The face of a panel instrument carries the whole case behind it and fits a 252 x 90 mm bay with M5 holes on 236 x 78.5 mm; 2,000 a year. In mm from the centre of its lower edge, the case pulls with up to 133 N on each M4 fixing at x ±96, z 15, 62 and 73, and a display board mounts with M3 at x -80, 14 and 67, z 16 and 74. Digit blocks 52 x 13 face out 3 behind the front surface at x -54.6 and 39.2, z 57.3, each behind a 56 x 20 x 2 pane; 3 mm lamps stand at x -77.2, -66.8, -46, -35.6, -25.2 and -14.8, z 29 and 39.4; 3.5 mm key stems at x 5, 22.7, 40.4 and 58.1, z 30.8, and at (-2.7, 62.9), (-2.7, 53.7) and (6.5, 53.7) need the covering film free for 11 round them; a snap-in rocker at (89, 32) wants a 13 x 19.2 hole in 2 mm metal; the plate's earth wire goes to an M4 stud at (80, 53).

The panes settle the thickness. They sit in rebates 2.5 mm deep, and a 4 mm plate leaves a 1.5 mm ledge under them. The same 4 mm carries the case's pull out to the M5 slots.

Each key stem gets a well 22 mm across and 0.5 mm deep, so the film can flex. One well runs into a rebate, which is why the rebate is 0.5 mm deeper than the pane: the pane's face then lies level with the well's floor.

The rocker needs 2 mm metal for its catches, so an 18 x 23 mm pocket is milled from the back. Rebate and pocket corners have a 3 mm radius to suit a cutter. The blank and its plain openings are laser cut; slots, wells, rebates and the holes for clinched parts are milled. Studs clinch in flush, so the film lies flat over them. The plate is 250 x 88 mm and anodised.

The model, in build123d:

```python
"""Front plate, lying face up: origin at the centre of the lower edge, front surface at Z = 0, the brief's z along Y."""

from build123d import *

PLATE_W, PLATE_H, PLATE_T = 250, 88, 4
MID = PLATE_H / 2
SLOT, SLOT_PITCH = (9, 5.5), (236, 78.5)
WELL_D, WELL_DEPTH, STEM_HOLE = 22, 0.5, 4.8  # the film is free over each key's well, so a key takes under 3 N
CUT_R = 0.6  # corners of the apertures in front of the digits
WINDOWS = [(x, 57.3) for x in (-54.6, 39.2)]
FILTER, FILTER_T, FILTER_R, FILTER_PLAY, APERTURE = (56, 20), 2, 3, 0.5, (53, 14)
REBATE_DEPTH = FILTER_T + WELL_DEPTH
LAMP_PITCH = 10.4
LAMP_X = -77.2
LAMP_Z = 29
LAMP_HOLE = 4.8
BIG_KEY, BIG_PITCH, BIG_X, BIG_Z = 13, 17.7, 5, 30.8
SMALL_KEY, SMALL_PITCH, SMALL_X, SMALL_Z = 7.8, 9.2, -2.7, 53.7
ROCKER_AT = (89, 32)
ROCKER_HOLE, ROCKER_LAND, ROCKER_POCKET = (13, 19.2), 2, (18, 23)  # standard 19 x 13 cut-out
FIX_PITCH = (192, 58)
BRACE_Z = 62  # a second pair of upper studs shares the pull of the overhanging case
PLATE_EARTH = (80, 53)
CLINCH = 4.2
DISPLAY_HOLES = [(x, z) for z in (16, 74) for x in (-80, 14, 67)]


def corners(pitch, centre=(0, 0)):
    return [(centre[0] + i * pitch[0] / 2, centre[1] + j * pitch[1] / 2) for j in (-1, 1) for i in (-1, 1)]


SLOTS, FIXINGS = corners(SLOT_PITCH, (0, MID)), corners(FIX_PITCH, (0, MID))
STUDS = FIXINGS + [(x, BRACE_Z) for x, _ in FIXINGS[:2]]
REBATE = (FILTER[0] + FILTER_PLAY, FILTER[1] + FILTER_PLAY)
LAMPS = [(LAMP_X + i * LAMP_PITCH, LAMP_Z + j * LAMP_PITCH) for j in (1, 0) for i in (0, 1, 3, 4, 5, 6)]
KEYS = {name: (BIG_X + i * BIG_PITCH, BIG_Z, BIG_KEY) for i, name in enumerate(("choice", "up", "down", "escape"))}
KEYS |= {name: (SMALL_X + i * SMALL_PITCH, SMALL_Z + j * SMALL_PITCH, SMALL_KEY)
         for name, i, j in (("full", 0, 1), ("zero plus", 0, 0), ("zero minus", 1, 0))}
STEMS = [(x, z) for x, z, _ in KEYS.values()]


def plate_blank():
    with BuildSketch() as blank:
        with Locations((0, MID)):
            Rectangle(PLATE_W, PLATE_H)
        with Locations(WINDOWS):
            RectangleRounded(*APERTURE, CUT_R, mode=Mode.SUBTRACT)
        with Locations(ROCKER_AT):
            Rectangle(*ROCKER_HOLE, mode=Mode.SUBTRACT)
        with Locations(LAMPS):
            Circle(LAMP_HOLE / 2, mode=Mode.SUBTRACT)
        with Locations(STEMS):
            Circle(STEM_HOLE / 2, mode=Mode.SUBTRACT)
    return blank.sketch


with BuildPart() as plate:
    with BuildSketch():
        add(plate_blank())
        with Locations(SLOTS):  # for M5 cabinet screws
            SlotOverall(*SLOT, mode=Mode.SUBTRACT)
        for places, d in ((DISPLAY_HOLES, CLINCH), ([*STUDS, PLATE_EARTH], 4)):
            with Locations(places):
                Circle(d / 2, mode=Mode.SUBTRACT)
    extrude(amount=-PLATE_T)
    with BuildSketch(), Locations(WINDOWS):
        RectangleRounded(*REBATE, FILTER_R)
    extrude(amount=-REBATE_DEPTH, mode=Mode.SUBTRACT)
    with BuildSketch(), Locations(STEMS):
        Circle(WELL_D / 2)
    extrude(amount=-WELL_DEPTH, mode=Mode.SUBTRACT)
    with BuildSketch(Plane.XY.offset(-ROCKER_LAND)), Locations(ROCKER_AT):  # room for the rocker's catches
        RectangleRounded(*ROCKER_POCKET, FILTER_R)
    extrude(amount=-PLATE_T, mode=Mode.SUBTRACT)

result = plate.part
```
